- Anchors the lower end of a tension spring that balances the heavy side of a mower's floating head.
- Stands square on a 12 mm steel lug, which has a 12 mm hole to locate it.
- The spring's middle plane lies 60 mm from the lug's face.
- Spring hook: wire 6.5 mm, inside diameter 27, pushed on by hand from the free end.
- Pull: 0.9 kN with the head level, 1.5 kN at full roll, always across the post. The hook swings a little as the head rolls and must not slide off.
- Outdoors, painted; shaken hard while mowing.
- 200 a year.

The post is a cantilever, so full roll decides its size: 1.5 kN × 60 mm = 90 N m at the lug. A 22 mm body has a section modulus of 1,045 mm³, which gives 86 MPa against a yield of 345 for bar this thick and leaves room for shaking.

The hook lies in a neck 10.4 mm across and 12 wide, centred 60 mm out. That is wide enough for the 6.5 mm wire to swing. The body ends 6 mm from the neck's middle, and the wire can lie 2.75 mm further out, against the head. So the neck bends by at most 1.5 kN × 8.75 mm = 13 N m, about 119 MPa, and the body's 86 MPa rises to 90.

Beyond the neck, a 22 mm head 6 mm thick keeps the hook on, yet passes through its 27 mm eye.

An 11.6 mm spigot drops 6 mm into the lug's hole and holds the post square for welding. It is all round, so it is turned in one piece from S355 bar, which welds readily.

The part in build123d (millimetres):

```python
"""Head post."""

import math
from build123d import *

POST_NECK = 5.2
FLOAT_SPRING_Y = -448
FLOAT_LUG_T = 12
SEAM = (-895, 318.5)  # y and z on the mower, where the steel shell of its head meets the hinged hood in front
SHELL_TOP, SHELL_BACK = 350, [(-520, 256), (-520, 195), (-492, 146)]
HOOD_SLOPE = 14


def polar(radius, angle, about=(0, 0)):
    return about[0] + radius * math.cos(math.radians(angle)), about[1] + radius * math.sin(math.radians(angle))


def outline(points, radius=0):
    """The face of a polygon. A point is (u, v), or (u, v, corner radius)."""
    corners, edges = [Vector(p[0], p[1]) for p in points], []
    ends = []
    for k, point in enumerate(points):
        here, r = corners[k], point[2] if len(point) > 2 else radius
        a, b = (corners[k - 1] - here).normalized(), (corners[(k + 1) % len(points)] - here).normalized()
        half = math.radians(a.get_angle(b)) / 2
        ends.append((here + a * r / math.tan(half), here + b * r / math.tan(half)))
        if r:
            edges.append(Edge.make_three_point_arc(ends[k][0], here + (a + b).normalized() * (r / math.sin(half) - r), ends[k][1]))
    edges += [Edge.make_line(ends[k - 1][1], ends[k][0]) for k in range(len(points)) if (ends[k - 1][1] - ends[k][0]).length > 1e-6]
    return Face(Wire(edges))


def lathe(profile):
    """Revolves a half section of (radius, z) points about z."""
    revolve(Plane.XZ * outline(profile), Axis.Z)


SHELL_LINE = [polar(2, HOOD_SLOPE, SEAM), polar((SHELL_TOP - SEAM[1]) / math.sin(math.radians(HOOD_SLOPE)), HOOD_SLOPE, SEAM), (-645, SHELL_TOP), *SHELL_BACK]
length = FLOAT_SPRING_Y - SHELL_LINE[3][0] - FLOAT_LUG_T

with BuildPart() as post:
    lathe([(0, -6), (5.3, -6), (5.8, -5.5), (5.8, 0), (11, 0), (11, length - 6), (POST_NECK, length - 6), (POST_NECK, length + 6), (11, length + 6), (11, length + 11), (10, length + 12), (0, length + 12)])

result = post.part
```
